This is the end cover of an indoor patrol robot, low at the nose and again at the tail. It meets luggage trolleys and ankles.

Heights are from the floor, depths back from the body's foremost line:
- The hood continues its surface: R700 in plan, upright to 140 mm high, then leaning back on R300. The hood starts at 214 mm, the skirts 244 mm from the middle and 50 mm deep, a step behind that surface.
- Steel beam behind: side faces 234 mm from the middle, M5 threads 80 mm deep, 100 and 132 mm high, with rubber spacers of 5.5 mm.
- An anti-tip skid stands 6 mm deep at the middle.
- At 171 mm: a camera of 168 × 24 mm in front, a contact block of 146 × 26 at the tail.
- Two sonar pairs, also at 171 mm, 20 mm across and 28 apart, 177 mm from the middle.
- A safety edge, 24 mm high, bonded on at 88 mm; its lead enters 130 mm from the middle.
- 120 a year.

At 120 a year an injection mould doesn't pay, so the cover is vacuum-formed from ABS. One shape serves both ends, which saves a second forming tool. That only works because every opening suits both.

The wall is 4 mm, which leaves 2 mm in front of the skid. The band runs from 45 to 209 mm high, with its sides turned back 95 mm. They flare by 3 degrees so that the piece leaves the tool, and the front corners are rounded 9 mm.

Each side has two 10 mm holes for rubber grommets. The screws thus hold the cover through rubber, and a knock isn't passed hard into the sheet.

The slot is 176 × 28 mm. It leaves 2 mm above and below the camera, and 1 mm round the contact block's height. Sonar holes of 20.2 mm are drilled square to the skin, and a 6 mm hole takes the safety edge's lead. Routing and drilling follow forming, then paint.

The model, in build123d:

```python
"""Bumper, as its forming tool sees it: x runs across from the middle, y up from the floor and z forward, with the foremost line at z = 608."""

import functools
import math
from build123d import *

WALL = 4
AXLE_Y = -100
HALF_LENGTH = 508  # the lower body is symmetric about the axle
NOSE_Y, TAIL_Y = AXLE_Y - HALF_LENGTH, AXLE_Y + HALF_LENGTH
SILL_Z, KNEE_Z, WAIST_Z = 45, 140, 210
KNEE_R, NOSE_R, BROW_R, TAIL_R = 300, 840, 490, 180
KNEE_ANGLE, NOSE_ANGLE = 13, 34
CROWN_R, BAND_X, STEP_X, STEP_DEPTH = 700, 236, 242, 49
BEVEL_X, BEVEL_DEPTH, FLANK_X = 293, 64, 335
SECTION_DEPTH, EDGE_R, DRAFT, SEAM = 165, 9, 3, 1
PANEL_X = 269
BUMPER_X = 241.5
BUMPER_DEPTH = 95
SLOT_L, SLOT_W, SLOT_Z = 176, 28, 171
SONAR_X = 177
SONAR_PITCH = 28
SONAR_D = 20
EDGE_Z = 88
BUMPER_FIX_DEPTH = 80
BUMPER_FIX_Z = (100, 132)
GROMMET_HOLE = 10
EDGE_WAY_X = 130


def sin(a):
    return math.sin(math.radians(a))


def cos(a):
    return math.cos(math.radians(a))


def tan(a):
    return math.tan(math.radians(a))


def block(x0, x1, y0, y1, z0, z1):
    return Solid.make_box(x1 - x0, y1 - y0, z1 - z0, Plane((x0, y0, z0)))


def rod(d, start, way, length):
    return Solid.make_cylinder(d / 2, length, Plane(start, z_dir=way))


def tube(d, z0, z1, x=0, y=0):
    return rod(d, (x, y, z0), (0, 0, 1), z1 - z0)


def facing(point, way, across=None):
    """A place whose +z points the given way."""
    return Location(Plane(point, across, way) if across else Plane(point, z_dir=way))


CUT, KEEP = Mode.SUBTRACT, Mode.INTERSECT
X = Vector(1, 0, 0)
Z = Vector(0, 0, 1)
NOSE_CENTRE = (NOSE_Y + KNEE_R + (NOSE_R - KNEE_R) * cos(KNEE_ANGLE), KNEE_Z - (NOSE_R - KNEE_R) * sin(KNEE_ANGLE))
BROW_CENTRE = (NOSE_CENTRE[0] - (NOSE_R - BROW_R) * cos(NOSE_ANGLE), NOSE_CENTRE[1] + (NOSE_R - BROW_R) * sin(NOSE_ANGLE))
TOP_Z = BROW_CENTRE[1] + BROW_R
TAIL_CENTRE = (TAIL_Y - KNEE_R + ((KNEE_R - TAIL_R) - (TOP_Z - TAIL_R - KNEE_Z) * sin(KNEE_ANGLE)) / cos(KNEE_ANGLE), TOP_Z - TAIL_R)
ARCS = (((NOSE_Y + KNEE_R, KNEE_Z), KNEE_R, 0, KNEE_ANGLE), (NOSE_CENTRE, NOSE_R, KNEE_ANGLE, NOSE_ANGLE), (BROW_CENTRE, BROW_R, NOSE_ANGLE, 90),
        (TAIL_CENTRE, TAIL_R, 90, 180 - KNEE_ANGLE), ((TAIL_Y - KNEE_R, KNEE_Z), KNEE_R, 180 - KNEE_ANGLE, 180))


def on_arc(k, angle, depth):
    (y, z), r = ARCS[k][:2]
    return y - (r - depth) * cos(angle), z + (r - depth) * sin(angle)


def crown(x):
    """How far the skin lies under the side profile."""
    if x <= BAND_X + 1:
        return CROWN_R - math.sqrt(CROWN_R ** 2 - x ** 2)
    return STEP_DEPTH + (BEVEL_DEPTH - STEP_DEPTH) * (x - STEP_X) / (BEVEL_X - STEP_X)


FRONT_FRAME = Location(Plane.XZ)


def side_profile(depth=0, foot=0):
    with BuildLine() as line:
        at = (NOSE_Y + depth, foot)
        for k, (_, r, a, b) in enumerate(ARCS):
            if math.dist(at, on_arc(k, a, depth)) > 0.01:
                Line(at, on_arc(k, a, depth))
            ThreePointArc(on_arc(k, a, depth), on_arc(k, (a + b) / 2, depth), at := on_arc(k, b, depth))
        Line(at, (TAIL_Y - depth, foot))
    return line.wire()


def side_face(depth, foot=0):
    return Face(Wire([*side_profile(depth, foot).edges(), Edge.make_line((TAIL_Y - depth, foot), (NOSE_Y + depth, foot))]))


def cross_section(wall, half):
    """The body's section, or that of a middle panel with its drafted flanges."""
    if half == BUMPER_X:
        corners = [(half, CROWN_R - math.sqrt(CROWN_R ** 2 - half ** 2))]
    elif half == PANEL_X:
        corners = [(BAND_X, crown(BAND_X)), (STEP_X, STEP_DEPTH), (half, crown(half))]
    else:
        corners = [(BAND_X, crown(BAND_X)), (STEP_X, STEP_DEPTH), (BEVEL_X, BEVEL_DEPTH), (half, BEVEL_DEPTH + half - BEVEL_X)]
    foot = (half + (SECTION_DEPTH - corners[-1][1]) * tan(DRAFT) * (half < FLANK_X), SECTION_DEPTH)
    with BuildSketch() as section:
        with BuildLine():
            ThreePointArc((-corners[0][0], corners[0][1]), (0, 0), corners[0])
            Polyline(*corners, foot, *[(-x, d) for x, d in (foot, *corners[::-1])])
        make_face()
        fillet([v for v in section.vertices() if v.Y < SECTION_DEPTH - 1 and abs(abs(v.X) - STEP_X) > 0.01], EDGE_R)
        if half != BUMPER_X:
            fillet([v for v in section.vertices() if abs(abs(v.X) - STEP_X) < 0.01], 2)
        if wall:
            offset(amount=-wall)
    return section.sketch


@functools.cache
def skin(wall, half=FLANK_X):
    """All that lies a wall's thickness or more under the outside."""
    with BuildPart() as body:
        sweep(Pos(0, NOSE_Y, 0) * cross_section(wall, half), Plane.YZ * side_profile())
        extrude(Plane.YZ * side_face(SECTION_DEPTH - 6), half - wall - (half < FLANK_X), both=True)
    return body.part


def flange_holes(places, x=PANEL_X):
    return [rod(GROMMET_HOLE, (s * (x - 10), y, z), X * s, 20) for s in (1, -1) for y, z in places]


def bumper_sonar(s):
    """The middle of a pair of rangers on the skin, with +z outward."""
    angle = math.degrees(math.asin((SLOT_Z - KNEE_Z) / (KNEE_R - crown(SONAR_X))))
    yaw = math.degrees(math.asin(SONAR_X / CROWN_R))
    normal = Vector(s * sin(yaw), -cos(yaw) * cos(angle), cos(yaw) * sin(angle))
    return facing((s * SONAR_X, *on_arc(0, angle, crown(SONAR_X))), normal, Z.cross(normal))


def sonar_holes(place):
    return [place * tube(SONAR_D + 0.2, -10, 4, x) for x in (-SONAR_PITCH / 2, SONAR_PITCH / 2)]


BUMPER_FIX = tuple((NOSE_Y + BUMPER_FIX_DEPTH, z) for z in BUMPER_FIX_Z)


def bumper_slot():
    with BuildSketch() as slot:
        with Locations((0, SLOT_Z)):
            SlotOverall(SLOT_L, SLOT_W)
    return slot.sketch


@functools.cache
def make_bumper():
    with BuildPart() as bumper:
        add(FRONT_FRAME.inverse() * block(-300, 300, NOSE_Y - 10, NOSE_Y + BUMPER_DEPTH, SILL_Z, WAIST_Z - SEAM))
        add(FRONT_FRAME.inverse() * skin(0, BUMPER_X), mode=KEEP)
        add(FRONT_FRAME.inverse() * skin(WALL, BUMPER_X), mode=CUT)
        extrude(bumper_slot(), 10 - NOSE_Y, mode=CUT)
        add(tube(6, 0, -NOSE_Y, EDGE_WAY_X, EDGE_Z), mode=CUT)  # the safety edge's lead
        add([FRONT_FRAME.inverse() * hole for hole in flange_holes(BUMPER_FIX, BUMPER_X) + sonar_holes(bumper_sonar(1)) + sonar_holes(bumper_sonar(-1))], mode=CUT)
    return bumper.part


result = make_bumper()
```
